- Rear half of a 79 GHz radar's housing: carries both circuit boards, shields them and sheds 3 W.
- Datum: the joint plane, depth to the rear, and the centre.
- The front cover's skirt is 97.8 x 87.8 mm inside and 2.4 mm deep. Screws at (±43.5, ±38.5) pull the plane onto stops; a 4 mm wide gasket runs round the edge.
- Radio board: rear face 2 mm ahead of the plane, M2.5 screws at (±31, ±26), hot chip on its front at (0, -22), with a 13 x 13 x 3 mm soft pad behind the board.
- Supply board: 50 x 39 mm, centred at (0, 9.5), rear face 6 mm deep, M2.5 screws at (±21.5, 9.5 ±16). Its two M8 sockets, at (±9, 21), seat on a wall face 14.9 mm deep.
- A cradle bolts on 17.4 mm deep, with M4 at (±31, -14) and (±31, 10).
- Rain, temperature swings. Ten a year.

Heat and shielding both ask for metal, and ten a year will not pay for a die, so the back is milled from 6061-T6 plate. The outside is cut first. The part is then held by its hump while the inside is milled, and it is painted.

A 97 x 87 mm plate, 2.4 mm thick, fills the skirt with 0.4 mm of play. Behind it a 72 x 66 mm hump holds the supply board in a 52 x 41 mm pocket, against four corner pillars. The hump's sides are 10 mm thick, which leaves 3 mm either side of each M4 thread.

The pocket stops short of the chip, so nearly 17 mm of solid metal stands behind the pad. The pad's seat is sunk 0.5 mm, which squeezes the pad from 3 to 2.5 mm. About 0.0126 m² of outer surface, at 10 W/m²K, sheds 3 W at a rise of some 24 K. A 2.5 mm hole takes a vent membrane, so that temperature swings do not draw water past the gasket.

The part in build123d (millimetres):

```python
"""Radar back. z runs to the rear from the front cover's outer face; the joint plane is at z = 9.6."""

from build123d import *

SIDES = (-1, 1)
LOW = (Align.CENTER, Align.CENTER, Align.MIN)
HIGH = (Align.CENTER, Align.CENTER, Align.MAX)
BOARD_T = 1.6
RADAR_D = 27
RADOME_D = 12
RADOME_WALL = 2.2
AIR_GAP = 3.8  # one wavelength at 79 GHz
RADIO_Z = RADOME_WALL + AIR_GAP
RADIO_SCREWS = [(a * 31, b * 26) for a in SIDES for b in SIDES]
BOSS_D = 6
BOSS_H = 2
SMALL_TAP = 6
PLATE_W, PLATE_H, PLATE_CORNER = 97, 87, 5
PLATE_Z = RADIO_Z + BOARD_T + BOSS_H
CASE_SCREWS = [(a * (PLATE_W / 2 - PLATE_CORNER), b * (PLATE_H / 2 - PLATE_CORNER)) for a in SIDES for b in SIDES]
CASE_HOLE = 2.4
HUMP_W, HUMP_H, HUMP_CORNER, HUMP_FLOOR = 72, 66, 6, 2.5
ROOM_W, ROOM_H, ROOM_Y, ROOM_CORNER, PILLAR = 52, 41, 9.5, 3.5, 9
MATE_H = 4.3
MATE_BASE = 2.1
SUPPLY_Z = RADIO_Z + BOARD_T + MATE_BASE + MATE_H
SUPPLY_SCREWS = [(a * 21.5, ROOM_Y + b * 16) for a in SIDES for b in SIDES]
CHIP_Y = -22
PAD = 13
PAD_SINK = 0.5
SOCKET_X, SOCKET_Y = 9, 21
BREATHER_Y, BREATHER_HOLE = 26, 2.5
CRADLE_SCREWS, CRADLE_TAP = [(a * 31, y) for a in SIDES for y in (-14, 10)], 8
SOCKET_HOLE = 8.2


def supply_room(plane, pillars):
    """Outline of the pocket for the supply board, above or between its four pillars."""
    with BuildSketch(plane) as room:
        with Locations((0, ROOM_Y)):
            Rectangle(ROOM_W, ROOM_H)
            if pillars:
                with GridLocations(ROOM_W - PILLAR, ROOM_H - PILLAR, 2, 2):
                    Rectangle(PILLAR, PILLAR, mode=Mode.SUBTRACT)
        fillet(room.vertices(), ROOM_CORNER)
    return room.sketch


pillar_z, floor_z = SUPPLY_Z + BOARD_T, RADAR_D - HUMP_FLOOR
with BuildPart() as p:
    with BuildSketch(Plane.XY.offset(PLATE_Z)):
        RectangleRounded(PLATE_W, PLATE_H, PLATE_CORNER)
    extrude(amount=RADOME_D - PLATE_Z)
    with BuildSketch(Plane.XY.offset(RADOME_D)):
        RectangleRounded(HUMP_W, HUMP_H, HUMP_CORNER)
    extrude(amount=RADAR_D - RADOME_D)
    extrude(supply_room(Plane.XY.offset(PLATE_Z), False), amount=pillar_z - PLATE_Z, mode=Mode.SUBTRACT)
    extrude(supply_room(Plane.XY.offset(pillar_z), True), amount=floor_z - pillar_z, mode=Mode.SUBTRACT)
    with BuildSketch(Plane.XY.offset(PLATE_Z)):  # seat of the thermal pad
        with Locations((0, CHIP_Y)):
            RectangleRounded(PAD, PAD, ROOM_CORNER)
    extrude(amount=PAD_SINK, mode=Mode.SUBTRACT)
    with Locations(*[(x, y, PLATE_Z - BOSS_H) for x, y in RADIO_SCREWS]):
        Cylinder(BOSS_D / 2, BOSS_H, align=LOW)
        Cylinder(1.25, SMALL_TAP, align=LOW, mode=Mode.SUBTRACT)  # M2.5
    with Locations(*[(x, y, pillar_z) for x, y in SUPPLY_SCREWS]):
        Cylinder(1.25, SMALL_TAP, align=LOW, mode=Mode.SUBTRACT)  # M2.5
    with Locations(*[(x, y, RADAR_D) for x, y in CRADLE_SCREWS]):
        Cylinder(2, CRADLE_TAP, align=HIGH, mode=Mode.SUBTRACT)  # M4
    with BuildSketch():
        with Locations(*CASE_SCREWS):
            Circle(CASE_HOLE / 2)
        with Locations((-SOCKET_X, SOCKET_Y), (SOCKET_X, SOCKET_Y)):
            Circle(SOCKET_HOLE / 2)
        with Locations((0, BREATHER_Y)):
            Circle(BREATHER_HOLE / 2)
    extrude(amount=RADAR_D, mode=Mode.SUBTRACT)

result = p.part
```
